- Function: keep the sagging lower run of a 10B chain off the steel floor of its trough.
- Datum: the trough's floor, 2 mm sheet, is z = 0; y = 0 is the strip's middle.
- The taut run's plates pass at z = 6.4. The chain is 19.6 mm wide over its pins, with 9.65 mm between its inner plates.
- Sprocket centres at y = 583 and −568.
- Under the chain's middle, the trough's floor has two openings for M4 screws: a 4.5 mm hole at y = 100, and a slot at y = −100, 7 mm long along y and 4.5 mm wide.
- The chain moves both ways at 0.13 m/s and weighs 0.96 kg/m.
- Indoors, with dust, some oil and temperature swings of about 20 °C.
- The strip must be replaceable with the trough taken down.
- 20 a year.

Only 6.4 mm lies between floor and chain, so this is a flat strip of acetal, 5 mm thick, which leaves 1.4 mm under a taut chain. Its 20 mm width covers the pins. At 1,000 mm long it stops short of both sprocket centres, and its ends slope at 45° to let the links run up.

Acetal grows about 0.11 mm per metre and degree, so 20 °C lengthens the strip by 2 mm. Screwed down at its ends it would buckle up into the chain. Two M4 screws, 200 mm apart at its middle, hold it instead, and both ends are free. Between the screws it still grows 0.4 mm, so one of them stands in the slot in the trough's floor and moves with the strip.

Their heads are countersunk 9 mm wide, less than the 9.65 mm between the chain's inner plates. As the strip wears, the plates pass on either side of the heads. The plates are 14.73 mm high and the rollers between them 10.16 mm thick, so after 2.3 mm of wear the rollers would strike the heads: change the strip when it has lost 2 mm. It is sawn, drilled and countersunk.

The part in CadQuery (millimetres):

```python
"""Wear strip. The chain runs up its sloping ends onto the face at +y; the screws' heads lie between the chain's plates.

The origin is the strip's centre: x runs along the chain (the brief's y), y points up, and the trough's floor lies at y = -2.5.
"""

import cadquery as cq

CLEAR = {4: 4.5, 5: 5.5, 6: 6.6, 8: 9, 10: 11, 12: 13.5}
COUNTERSINK = 2.24  # ISO 10642 head, in thread diameters
WEAR_STRIP_L, WEAR_STRIP_W, WEAR_STRIP_T = 1000, 20, 5
WEAR_SCREW_PITCH = 200

strip = (
    cq.Workplane("XY")
    .polyline(
        [
            (-WEAR_STRIP_L / 2, -WEAR_STRIP_T / 2),
            (WEAR_STRIP_L / 2, -WEAR_STRIP_T / 2),
            (WEAR_STRIP_L / 2 - WEAR_STRIP_T, WEAR_STRIP_T / 2),
            (-WEAR_STRIP_L / 2 + WEAR_STRIP_T, WEAR_STRIP_T / 2),
        ]
    )
    .close()
    .extrude(WEAR_STRIP_W / 2, both=True)
    .copyWorkplane(cq.Workplane("ZX", origin=(0, WEAR_STRIP_T / 2, 0)))
    .pushPoints([(0, side * WEAR_SCREW_PITCH / 2) for side in (-1, 1)])
    .cskHole(CLEAR[4], COUNTERSINK * 4, 90)
)

result = strip
```
